Two interlocked hinge leaves carry the lid of a parts washer, and one pin, 20,000 a year, joins them for good. Their knuckles form a row 635.4 mm long with a 3.2 mm bore and a 5.6 mm outside diameter; the pin goes in from one end, must not creep out of either, and must not stand out beyond the knuckles' outside. The lid turns on it through 59° and pulls across it with up to 250 N, among splashes of water-based degreaser.

The bore leaves room for 3 mm wire, with 0.2 mm of play so that a pin this long can be pushed through knuckles that aren't quite in line. Even if one joint between two knuckles took the whole 250 N, the shear would be 250 / 7.1 = 35 MPa, so mild steel S235 is strong enough. It is also soft enough to be peened cold, which a spring wire is not.

The wire is cut and headed at one end, and zinc plated. After it is through, its tail is peened into a second head. Both heads are 4.5 mm across and 1 mm thick: wider than the bore, and inside the 5.6 mm outline. There are 636 mm between them, which leaves 0.6 mm of end play, so peening doesn't clamp the hinge.

CAD program (CadQuery, mm):

```python
"""Hinge pin."""

import cadquery as cq

HINGE_PIN = 3
HINGE_HEAD = (4.5, 1)
KNUCKLES = 12
KNUCKLE_PITCH = 26.5
HINGE_L = 2 * KNUCKLES * KNUCKLE_PITCH

# headed; the tail at its other end is peened into a second head once it is through the knuckles
pin = (
    cq.Workplane("YZ")
    .circle(HINGE_PIN / 2)
    .extrude(HINGE_L / 2, both=True)
    .union(
        cq.Workplane("YZ")
        .workplane(offset=HINGE_L / 2)
        .circle(HINGE_HEAD[0] / 2)
        .extrude(HINGE_HEAD[1])
    )
    .union(
        cq.Workplane("YZ")
        .workplane(offset=-HINGE_L / 2)
        .circle(HINGE_HEAD[0] / 2)
        .extrude(-HINGE_HEAD[1])
    )
)

result = pin
```
